A belt's return wheel sits inside the open end of a hollow aluminium beam, and two M5 cap screws pull it outward to tension the belt. Your part lies across the beam's end and takes the pull of those screws.

Measure from the beam's rail face and its mid-height. The beam is 60 mm deep and 120 mm high. Its top and bottom walls are 8 mm thick, and the hollow runs from 10 to 55 mm behind the rail face. The screws lie 23 mm behind the face, 36 mm above and below the middle; their heads are 5 mm high. The belt runs below the middle, so with the drive at its limit the lower screw pulls up to 970 N and the upper one 370 N.

An end cap closes over everything, with its inside 14 mm beyond the beam's end. Make it for 400 machines a year, one each, in a warm and slightly oily hall.

Both screws come out of the hollow, so the part has to bridge it from the top wall to the bottom wall. A sawn length of S235 flat bar, 25 × 8 mm and 116 mm long, does that. It overlaps each wall by 6 mm and stays 2 mm inside the beam's outline, out of the cap's way.

The supports are then about 110 mm apart. The lower end carries 870 N, which bends the bar by 870 × 19 = 16,500 N mm at the lower screw. Less the 5.5 mm hole, the section gives 19.5 × 8² / 6 = 208 mm³, so the stress is 79 MPa.

The cap limits the thickness: 8 mm of bar and 5 mm of screw head leave 1 mm. The bar needs no fixing of its own, because the belt's tension holds it against the beam.

It is tumbled to take off the saw's burrs, and zinc plated.

The part in CadQuery (millimetres):

```python
"""Jack bar."""

import cadquery as cq


def grid(first, second):
    return [(u, v) for u in first for v in second]


def both(size, middle=0):
    return (middle - size, middle + size)


CLEAR = {3: 3.4, 4: 4.5, 5: 5.5, 6: 6.6, 8: 9, 10: 11, 12: 13.5}
RETURN_INNER = 31
RETURN_TONGUE = 10
RETURN_JACK_X = -23
JACK_BAR = (25, 8, 116)

RETURN_JACKS = grid((RETURN_JACK_X,), both(RETURN_INNER + RETURN_TONGUE / 2))

wide, thick, long = JACK_BAR
result = (
    cq.Workplane("XZ")
    .center(RETURN_JACK_X, 0)
    .rect(wide, long)
    .extrude(thick)
    .cut(cq.Workplane("XZ").pushPoints(RETURN_JACKS).circle(CLEAR[5] / 2).extrude(thick))
)
```
